One panel design has to close both the top and the bottom of a 5U generator 575 mm long, 424 mm wide and 220 mm high, in a rack space 221.5 mm high. Seen from outside each panel with the rear edge at the bottom, and taking x to the right of the centreline and y from the rear edge, M3 threads wait in the end panels' flanges at x -111, 10 and 111, y 11.5 and 559, and in both side walls at y 50, 205, 360 and 515, 10.5 mm in from the outside face. The side walls are 420 mm apart over their stepped edges, and the steps begin 17 mm in. It must press a safety switch's plunger to 2 mm below the outside face, within 2.5 mm. The lower panel slides on the rack's support rails with up to 45 kg on it. Resistance to the earth stud must stay under 0.1 ohm, and 1,200 panels are needed a year.

Only 1.5 mm of rack height is spare, and the lower cover slides on rails, so nothing may stand proud. All 14 screws are countersunk: an M3 head is 1.86 mm high and sinks fully into 2 mm sheet. Pan heads of 2.4 mm on both covers would make the body 224.8 mm high.

The cover is a shallow channel, laser cut and folded from 5052-H32. It weighs about 1.4 kg; steel would weigh 4.1 kg, and there are two. The 16 mm lips reach down over the stepped side walls and end 1 mm before the step. Their screws sit 10.5 mm down, which leaves 3 mm between the countersink and the bend and 2 mm to the free edge.

The lips also stiffen the long edges, where the rails carry the weight. They are 420.5 mm apart inside and 424.5 mm outside. At 420 mm, exactly the width over the side walls, a cover folded even slightly narrow would have to be forced on; the extra 0.5 mm lets one folded that much too narrow still go on. The side screws then close the 0.25 mm left on each side. 

Grey paint goes on the outside only. The bare inside lies against the flanges and side walls and earths the cover.

The model, in build123d:

```python
"""Cover, drawn as the top one: its outside face lies at z = 220 and its rear edge at y = 0."""

from build123d import *

DOWN = (0, 0, -1)
LEFT = (-1, 0, 0)
RIGHT = (1, 0, 0)
REAR = (0, -1, 0)
FRONT = (0, 1, 0)
PRESS_HOLE = {"Clinch nut M3": 4.2, "Clinch nut M4": 5.4, "Clinch nut M5": 6.4, "Standoff": 4.2, "Switch stud": 3, "Stud": 4,
              "Earth stud": 6}
PCB, STANDOFF = 1.6, 10
WIDTH, DEPTH, HEIGHT, T = 424, 575, 220, 2
SIDE, WALL = WIDTH / 2, WIDTH / 2 - T
FRONT_T = 3
FRONT_Y = DEPTH - FRONT_T
COVER_LIP, LIP_SCREW = 16, 10.5
COVER_PLAY = 0.5  # between the lips and the side walls, both sides together, for a cover folded narrow
COVER_SCREW_X, SIDE_SCREW_Z = (-111, 10, 111), (35, 116, 187)
RACK_H = 221.5
EAR_T = 3
HANDLE_X = 194
HANDLE_SPAN = 140
INLET_X = -149
INLET_Z = 64.5
INLET_HOLES = (32, 103)
RF_X = -25
RF_Z = 38
RF_HOLES = 24.7
WATER_IN, WATER_OUT, PORT_HOLES = (113, 29), (169.5, 117.5), 24
EARTH, HOOK, GUARD_X = (85, 54), (-58, 29), 41
ANALOG, SERIAL, ANALOG_POSTS, SERIAL_POSTS = (-127.3, 161), (-179, 139.4), 47.04, 24.99  # IEC 60807-3 D-sub
MATCH_X = -186.5
REMOTE_X = -152.5
BIAS_X = -164
SYNC_X = -132.5
PLATE_Y, PLATE_LENGTH, PLATE_Z, PLATE_T = 325, 300, 111, 20
PLATE_REAR, PLATE_FRONT, PLATE_TOP = PLATE_Y - PLATE_LENGTH / 2, PLATE_Y + PLATE_LENGTH / 2, PLATE_Z + PLATE_T
RUN_PITCH = WATER_OUT[0] - WATER_IN[0]
RIGHT_RUNS = [WATER_OUT[0] - i * RUN_PITCH for i in range(4)]
LEFT_RUNS = [-95 - i * RUN_PITCH for i in range(2)]  # one on each side of the left bank's transistors
RUNS = RIGHT_RUNS + LEFT_RUNS
MODULE_L = 120
SPREADER_T = 10
MODULE_PITCH = 60
MODULE_HOLES = (60, 44)
GAP = 2
BOARD_HOLES = (108, 44)
FET_X = -12
FET_HOLES = 35.6
MODULE_X, DECK_Z = RUNS[1] + FET_X, PLATE_TOP + SPREADER_T
POST_Y = 21
POST_H = 28
SPLITTER_W = 38
SPLITTER_X = MODULE_X + MODULE_L / 2 + GAP + SPLITTER_W / 2
SPLITTER_HOLES = [(13, y) for y in (-135, -50, 50, 135)]
COMBINER_HOLES = [(x, y) for x in (-31, 31) for y in (-142, -25, 25, 142)]
ROWS = [i * MODULE_PITCH for i in range(-2, 3)]  # the middle row holds the two intermediate stages
STRAP_T = 1
BOX_LEFT = -68
BOX_RIGHT = 86
FILTER_Z = PLATE_Z - STANDOFF - PCB
COUPLER_L = 54
COUPLER_ABOVE = 19
COUPLER_HOLES, COUPLER_FIXING = 42, (42, -15)
LINE_L = 60
SCREEN_Y = 134
CONTROL_Z = 132
INTERFACE_Z = 153.6
INTERLOCK_Z = 129
DRIVER_Z = 157
STACK_HOLES = [(x, y) for x in (-197, -99) for y in (30, 53)]
CONTROL_HOLES = [(x, 126) for x in (-197, -99)]
INTERLOCK_HOLES = [(x, y) for x in (-65, 11) for y in (24, 67)]
DRIVER_HOLES = [(x, y) for x in (89, 179) for y in (23, 83)]
FILTER_HOLES = [(-36, 42), (74, 42), (-36, 118), (74, 152)]
STATUS_HOLES = [(-23, 0), (23, 0)]
SUPPLY_X, SUPPLY_Y, SUPPLY_HOLES = (-52, 52, 156), 340, (64, 258)
PLUS_Y = PLATE_FRONT + 8
PLUS_Z = 59
MINUS_Z = 91
FEED_Z = 195
BAR_T = 3
MAINS_Z, LINE_FILTER_Y, AUX_Y, AUX_Z = 60, 160, 450, 67
MAINS_SHELF_Y = (252, 396)
MAINS_SHELF_Z = 104
MAINS_SHELF_T = 3
CONTACTOR, FUSES = (-138, 308), (-120, 416)
LINE_FILTER_HOLES, CONTACTOR_HOLES, FUSE_HOLES, AUX_HOLES = (124, 52), (92, 34), 74, 55
BREAKER_X, BREAKER_Z, BREAKER_HOLES = -160, 62, (38, 52)
FAN_X, FAN_HOLES, FAN_DEPTH = (-52, 100), 105, 38


def facing(way, points):
    return [Plane(p, z_dir=way).location for p in points]


def on_rear(points, y=0):
    return [Plane.XZ.location * Pos(x, z, -y) for x, z in points]


def grid(at, dx, dy, z=0):
    """The corners of a rectangle about a place, or a pair if one side is 0."""
    return [at * Pos(x, y, z) for x in sorted({-dx / 2, dx / 2}) for y in sorted({-dy / 2, dy / 2})]


def lifted(places, height):
    return [at * Pos(0, 0, height) for at in places]


def behind(screws, grip):
    return [at * Pos(0, 0, -grip) * Rot(180, 0, 0) for at in screws]


def above(points, z):
    return [Pos(x, y, z) for x, y in points]


COVERS = [Location(), Pos(0, 0, HEIGHT) * Rot(0, 180, 0)]
AT_INLET, AT_HOOK, AT_EARTH = on_rear([(INLET_X, INLET_Z), HOOK, EARTH])
AT_RF, *PORTS = on_rear([(RF_X, RF_Z), WATER_IN, WATER_OUT], T)
AT_ANALOG, AT_SERIAL, AT_MATCH, AT_REMOTE, *JACKS = on_rear(
    [ANALOG, SERIAL, (MATCH_X, ANALOG[1]), (REMOTE_X, SERIAL[1]), (BIAS_X, ANALOG[1]), (SYNC_X, SERIAL[1])], 2 * T)
MODULES = [Pos(s * MODULE_X, PLATE_Y + y, DECK_Z) * Rot(0, 0, 180 * ((s > 0) == (y != 0))) for s in (-1, 1) for y in ROWS]
AT_COMBINER = Pos(0, PLATE_Y, DECK_Z)
SPLITTERS = [AT_COMBINER * Rot(0, 0, a) * Pos(SPLITTER_X, 0) for a in (180, 0)]
AT_COUPLER_BOARD = Pos(RF_X, T + COUPLER_L / 2, RF_Z + COUPLER_ABOVE)
SUPPLIES = [Pos(x, SUPPLY_Y, PLATE_Z) * Rot(0, 180, 0) for x in SUPPLY_X]
AT_LINE_FILTER, AT_MAINS_SHELF, AT_AUX, AT_PE = [Plane.YZ.location * Pos(y, z, -WALL) for y, z in (
    (LINE_FILTER_Y, MAINS_Z), (sum(MAINS_SHELF_Y) / 2, MAINS_SHELF_Z - 20), (AUX_Y, AUX_Z), (84, 98))]
AT_CONTACTOR, AT_FUSES = [Plane((*at, MAINS_SHELF_Z), FRONT, DOWN).location for at in (CONTACTOR, FUSES)]  # screws toward the bottom cover
AT_BREAKER, *FANS = on_rear([(BREAKER_X, BREAKER_Z)] + [(x, HEIGHT / 2) for x in FAN_X], FRONT_Y)
BONDS = [Plane.YZ.location * Pos(490, 122, -WALL), *on_rear([(-140, 118)], FRONT_Y)]  # the front panel's earth wire
AT_STATUS = Pos(BREAKER_X, DEPTH - STANDOFF - PCB, 165) * Rot(90, 180, 0)
THERMALS = on_rear([(89, PLATE_Z + PLATE_T / 2)], PLATE_REAR) + behind([Pos(sum(LEFT_RUNS) / 2, 236, PLATE_Z)], 0)  # one at each bank
SHELF_Z, SHELF_FRONT = DRIVER_Z - STANDOFF, 112
SWITCH_HOLES = [(-11.1, 5.15), (11.1, -5.15)]
COVER_PLUNGER = 36  # 2.5 past its switching point, and 2.5 short of its stop
SWITCHES = [Pos(GUARD_X, 18, 2 * T) * Rot(0, 0, 180),  # pressed by the guard that comes with the RF cable
            *on_rear([(120, HEIGHT - T - COVER_PLUNGER)], SHELF_FRONT - T),  # pressed by the top cover
            Plane((-WALL, 330, T + COVER_PLUNGER), REAR, RIGHT).location]  # pressed by the bottom cover
TIES = {  # what each tie mount sticks to, and its place, with the cable along x
    **{f"high {i}": ("Left side-1", Plane.YZ.location * Pos(60 + 140 * i, 182, -WALL)) for i in (1, 2, 3)},
    "low 1": ("Left side-1", Plane.YZ.location * Pos(240, 97, -WALL)),
    "low 2": ("Mains shelf-1", Plane((-194, 350, MAINS_SHELF_Z), FRONT, DOWN).location),
    "line 1": ("Mains shelf-1", Plane((-174, 322, MAINS_SHELF_Z), FRONT, DOWN).location),
    "line 2": ("Auxiliary supply-1", AT_AUX * Pos(-10, 22, 30)),
    "load": ("Auxiliary supply-1", AT_AUX * Pos(-10, -25, 30)),
    "right": ("Right side-1", Plane((WALL, 170, 186), FRONT, LEFT).location),
    "front": ("Front panel-1", *on_rear([(FAN_X[0], 188)], FRONT_Y)),
    "plate": ("Cold plate-1", *on_rear([(-180, PLATE_Z + PLATE_T / 2)], PLATE_REAR)),
    "share": ("Line filter-1", AT_LINE_FILTER * Pos(-3, 20, 65) * Rot(0, 0, 135)),
    "mains": ("Line filter-1", AT_LINE_FILTER * Pos(38, -22, 65)),
    **{f"shelf {i}": ("Filter shelf-1", Pos(x, y, PLATE_Z) * Rot(0, 0, a))
       for i, (x, y, a) in enumerate([(-74, 110, 90), (-5, 100, 0), (-5, 124, 0), (45, 90, 45)], 1)}}
COVER_REAR = [c * Pos(x, 11.5, HEIGHT) for c in COVERS for x in COVER_SCREW_X]
COVER_FRONT = [c * Pos(x, DEPTH - 16, HEIGHT) for c in COVERS for x in COVER_SCREW_X]
SIDE_REAR, SIDE_PLATE, SIDE_COVER, SIDE_FRONT, SIDE_EAR = [
    {s: facing((s, 0, 0), [(s * x, y, z) for y in ys for z in zs]) for s in (-1, 1)} for x, ys, zs in (
        (SIDE, [13], SIDE_SCREW_Z),
        (SIDE, [PLATE_Y + y for y in (-120, -40, 40, 120)], [PLATE_Z + PLATE_T / 2]),
        (SIDE, range(50, 520, 155), [LIP_SCREW, HEIGHT - LIP_SCREW]),
        (SIDE + EAR_T, [DEPTH - 16], [RACK_H / 2 + z for z in (-55, 0, 55)]),
        (SIDE + EAR_T, [DEPTH - 36], [RACK_H / 2 + z for z in (-75, 75)]))]
SIDE_SHELF = facing(RIGHT, [(SIDE, y, SHELF_Z - 10) for y in (50, 90)])
REAR_INTERFACE, REAR_FILTER = on_rear([(-190, 175.5), (-108, 175.5)]), on_rear([(33.5, 99), (110, 99)])
REAR_ROW = on_rear([(x, 137) for x in (-79, 26, 79, 142, 196)])
BLOCK_HOLES = grid(Location(), PORT_HOLES, PORT_HOLES)
COUPLER_FEET = grid(Pos(0, COUPLER_FIXING[1]), COUPLER_FIXING[0], 0)
SHELF_PLATE = facing(DOWN, [(x, PLATE_REAR + 10, PLATE_Z - T) for x in (-79, -16, 16, 89)])
BOX_SCREWS = facing(DOWN, [(x, y, PLATE_Z - 2 * T) for x in (BOX_LEFT - 10, BOX_RIGHT + 10) for y in (50, 125)])
MINUS_PLATE = facing(FRONT, [(x, PLATE_FRONT + BAR_T, PLATE_Z + PLATE_T / 2) for x in (38, 142)])
MINUS_SCREWS = facing(FRONT, [(x, PLATE_FRONT + BAR_T, MINUS_Z) for x in SUPPLY_X])
PLUS_SCREWS = facing(FRONT, [(x, PLUS_Y + BAR_T, PLUS_Z) for x in SUPPLY_X])
FEED_SCREWS = facing(FRONT, [(s * MODULE_X, PLUS_Y + BAR_T, FEED_Z) for s in (-1, 1)])
POST_TOPS = [at * Pos(0, POST_Y, PCB + POST_H + BAR_T) for at in MODULES]
LINE_END = behind([AT_RF], LINE_L + STRAP_T)
SPACERS = [at * Pos(p) for at in SPLITTERS for p in SPLITTER_HOLES] + [AT_COMBINER * Pos(p) for p in COMBINER_HOLES]
SPREADER_SEATS = [s for at in MODULES for s in grid(at, *MODULE_HOLES)]
PLACES = {
    "Cover screw": COVER_REAR + COVER_FRONT + SIDE_COVER[-1] + SIDE_COVER[1],
    "Side screw": SIDE_REAR[-1] + SIDE_REAR[1] + SIDE_SHELF,
    "Plate screw": SIDE_PLATE[-1] + SIDE_PLATE[1],
    "Ear screw": SIDE_FRONT[-1] + SIDE_FRONT[1] + SIDE_EAR[-1] + SIDE_EAR[1],
    "Handle screw": grid(on_rear([(0, HEIGHT / 2)], FRONT_Y)[0], 2 * HANDLE_X, HANDLE_SPAN),
    "Bracket screw": REAR_INTERFACE + REAR_ROW + lifted([AT_RF * at for at in COUPLER_FEET], T),
    "Rear screw": REAR_FILTER + lifted([port * at for port in PORTS for at in BLOCK_HOLES], T),
    "Inlet screw": grid(AT_INLET, *INLET_HOLES, 5),
    "RF socket screw": grid(AT_RF, RF_HOLES, RF_HOLES, 4),
    "Jack post": grid(AT_ANALOG, ANALOG_POSTS, 0, T) + grid(AT_SERIAL, SERIAL_POSTS, 0, T),
    "Transistor screw": [s for at in MODULES for s in grid(at * Pos(FET_X, 0), 0, FET_HOLES, 1.1)],
    "Board screw": [s for at in MODULES for s in grid(at, *BOARD_HOLES, PCB)],
    "Spreader washer": SPREADER_SEATS,
    "Spreader screw": lifted(SPREADER_SEATS, 1),
    "Deck screw": lifted(SPACERS, PCB),
    "RF link": [s for at in MODULES for s in grid(at, MODULE_L + GAP, 0, PCB)],
    "Post washer": POST_TOPS,
    "Post screw": lifted(POST_TOPS, 1),
    "Bus washer": MINUS_SCREWS + PLUS_SCREWS + FEED_SCREWS,
    "Bus screw": lifted(MINUS_SCREWS + PLUS_SCREWS + FEED_SCREWS, 1.5),
    "Return washer": MINUS_PLATE,
    "Return bolt": lifted(MINUS_PLATE, 1.5),
    "Bus nut": behind(FEED_SCREWS, 2 * BAR_T),
    "Supply screw": [s for at in SUPPLIES for s in grid(at, *SUPPLY_HOLES, 4)] + SHELF_PLATE,
    "Box screw": BOX_SCREWS,
    "Screen screw": above([(x, SCREEN_Y - 13) for x in (17, 37)], PLATE_Z + T),
    "Line washer": LINE_END,
    "Line screw": lifted(LINE_END, 1),
    "Stack screw": above(STACK_HOLES, INTERFACE_Z + PCB),
    "Control screw": above(CONTROL_HOLES, CONTROL_Z + PCB),
    "Interlock screw": above(INTERLOCK_HOLES, INTERLOCK_Z + PCB),
    "Driver screw": above(DRIVER_HOLES, DRIVER_Z + PCB),
    "Filter screw": behind(above(FILTER_HOLES, FILTER_Z), 0),
    "Coupler screw": grid(AT_COUPLER_BOARD, COUPLER_HOLES, COUPLER_HOLES, PCB),
    "Status screw": behind([AT_STATUS * Pos(p) for p in STATUS_HOLES], 0),
    "Switch nut": [at * hole for at in SWITCHES for hole in above(SWITCH_HOLES, 10)],
    "Thermal switch screw": [s for at in THERMALS for s in grid(at, 24, 0, 1)],
    "Auxiliary screw": behind(grid(AT_AUX, AUX_HOLES, 0), T),
    "Breaker screw": behind(grid(AT_BREAKER, *BREAKER_HOLES), FRONT_T),
    "Fan screw": [s for at in FANS for s in behind(grid(at, FAN_HOLES, FAN_HOLES), FRONT_T)],
    "Fan nut": [s for at in FANS for s in grid(at, FAN_HOLES, FAN_HOLES, FAN_DEPTH)],
    "Mains nut": grid(AT_LINE_FILTER, *LINE_FILTER_HOLES, 3) + [AT_MAINS_SHELF * Pos(y, 0, MAINS_SHELF_T) for y in (-63, 63)],
    "Shelf nut": grid(AT_CONTACTOR, *CONTACTOR_HOLES, 3) + grid(AT_FUSES, FUSE_HOLES, 0, 3),
    "Tie mount": [at for _, at in TIES.values()],
    "Earth washer": [AT_EARTH, AT_EARTH * Pos(0, 0, 1.6)],
    "Lock washer": [AT_PE, *BONDS],
    "Earth nut": [AT_EARTH * Pos(0, 0, 3.2), *lifted([AT_PE, *BONDS], 2.6)],
}


def standoffs(screw):
    return lifted(PLACES[screw], -PCB - STANDOFF)


PRESSED = [(sheet, kind, at) for sheet, kind, places in (
    ("Rear panel", "Clinch nut M3", behind(COVER_REAR, 2 * T)),
    ("Rear panel", "Clinch nut M4", behind(SIDE_REAR[-1] + SIDE_REAR[1], 2 * T) + behind(PLACES["Inlet screw"], 5 + T)),
    ("Rear panel", "Clinch nut M4", behind(on_rear([(12.5, 13), (GUARD_X, 28.5)]), T)),  # for a guard over the RF plug
    ("Rear panel", "Switch stud", lifted(PLACES["Switch nut"][:2], -10 - T)),
    ("Rear panel", "Earth stud", lifted([AT_EARTH], -T)),
    ("Front panel", "Clinch nut M3", behind(COVER_FRONT, T + FRONT_T)),
    ("Front panel", "Clinch nut M4", behind(SIDE_FRONT[-1] + SIDE_FRONT[1], EAR_T + T + FRONT_T)),
    ("Left side", "Clinch nut M3", behind(SIDE_COVER[-1], 2 * T)),
    ("Left side", "Clinch nut M4", behind(SIDE_EAR[-1], EAR_T + T)),
    ("Left side", "Stud", lifted(PLACES["Mains nut"], -3 - T)),
    ("Left side", "Switch stud", lifted(PLACES["Switch nut"][4:], -10 - T)),
    ("Mains shelf", "Stud", lifted(PLACES["Shelf nut"], -3 - MAINS_SHELF_T)),
    ("Left side", "Earth stud", lifted([AT_PE, BONDS[0]], -T)),
    ("Front panel", "Earth stud", lifted(BONDS[1:], -FRONT_T)),
    ("Right side", "Clinch nut M3", behind(SIDE_COVER[1], 2 * T)),
    ("Right side", "Clinch nut M4", behind(SIDE_EAR[1], EAR_T + T)),
    ("Interface plate", "Clinch nut M5", behind(REAR_INTERFACE, 2 * T)),
    ("Interface plate", "Standoff", above(STACK_HOLES + CONTROL_HOLES, CONTROL_Z - STANDOFF)),
    ("Interlock tray", "Clinch nut M5", behind(REAR_ROW[:2], 2 * T)),
    ("Interlock tray", "Standoff", standoffs("Interlock screw")),
    ("Driver shelf", "Clinch nut M5", behind(REAR_ROW[2:], 2 * T)),
    ("Driver shelf", "Clinch nut M4", behind(SIDE_SHELF, 2 * T)),
    ("Driver shelf", "Switch stud", lifted(PLACES["Switch nut"][2:4], -10 - T)),
    ("Driver shelf", "Standoff", standoffs("Driver screw")),
    ("Filter shelf", "Clinch nut M5", behind(REAR_FILTER, 2 * T)),
    ("Filter shelf", "Clinch nut M4", behind(BOX_SCREWS + PLACES["Screen screw"], 2 * T)),
    ("Filter shelf", "Standoff", standoffs("Filter screw")),
    ("Front panel", "Standoff", standoffs("Status screw"))) for at in places]
PLACES |= {name: [at for _, kind, at in PRESSED if kind == name] for name in PRESS_HOLE}


def fold(plane, points, start, end, t=T):
    """Sheet bent along a middle line, inside radius one thickness, from start to end along the plane's normal."""
    with BuildSketch(plane.offset(start)) as section:
        with BuildLine():
            FilletPolyline(*points, radius=1.5 * t)
        trace(line_width=t)
    extrude(section.sketch, end - start, dir=plane.z_dir)


COVER_HOLES, COVER_HOLE_D, COUNTERSINK = [at for at in PLACES["Cover screw"] if at.position.Z > HEIGHT / 2], 4, 6.72

x, z = SIDE + COVER_PLAY / 2 - T / 2, HEIGHT - T / 2
with BuildPart() as cover:
    fold(Plane.XZ, [(-x, HEIGHT - COVER_LIP), (-x, z), (x, z), (x, HEIGHT - COVER_LIP)], -DEPTH, 0)
    # the side countersinks start at the lips' outside faces
    with Locations(*[at * Pos(0, 0, COVER_PLAY / 2 if abs(at.position.X) > WALL else 0) for at in COVER_HOLES]):
        CounterSinkHole(COVER_HOLE_D / 2, COUNTERSINK / 2, 2 * T, 90)

result = cover.part
```
